Job: the rolling element of a swivel castor under the nose of a toy vehicle, one per toy, 200,000 a year.

It turns on a fixed steel pin of 2 mm, whose axis is 5 mm above the floor. The fork's cheeks stand 5 mm apart. A roof lies 10.6 mm above the floor, and the roller must stay clear of it in normal use.

It carries up to 5 N and rolls at about 0.4 m/s on hard floors. The toy also turns on the spot, so the roller must pivot on its contact point without much drag. No lubricant will be renewed in its life.

Acetal slides well on steel without grease, so the roller is one moulding with a plain 2.2 mm bore. The bearing pressure is only 5 / (2 × 4.4) = 0.6 MPa.

The pin's height sets the diameter at 10 mm, which leaves 0.6 mm under the roof. The tread is crowned: it falls from 10 mm in the middle to 9 mm at its edges. It therefore touches the floor on a narrow line and pivots easily. The crown is also the natural parting line, with both halves tapering away from it.

The hub is 4.4 mm wide and the rim 4.0 mm. Only the hub can rub on the cheeks, at a small radius, with 0.6 mm of side play in all. A 1.8 mm web joins the two, so there is no thick section to sink.

The part in CadQuery (millimetres):

```python
"""Roller."""

import cadquery as cq

ROLLER_D = 10
ROLLER_W = 4.4
SHAFT = 2

half = [
    (SHAFT / 2 + 0.1, ROLLER_W / 2),
    (2.3, ROLLER_W / 2),
    (2.4, 0.9),
    (3.3, 0.9),
    (3.4, ROLLER_W / 2 - 0.2),
    (ROLLER_D / 2 - 0.5, ROLLER_W / 2 - 0.2),
]

roller = (
    cq.Workplane("XZ")
    .polyline([*half, (ROLLER_D / 2, 0), *[(r, -z) for r, z in reversed(half)]])
    .close()
    .revolve(360, (0, 0, 0), (0, 1, 0))
)

result = roller
```
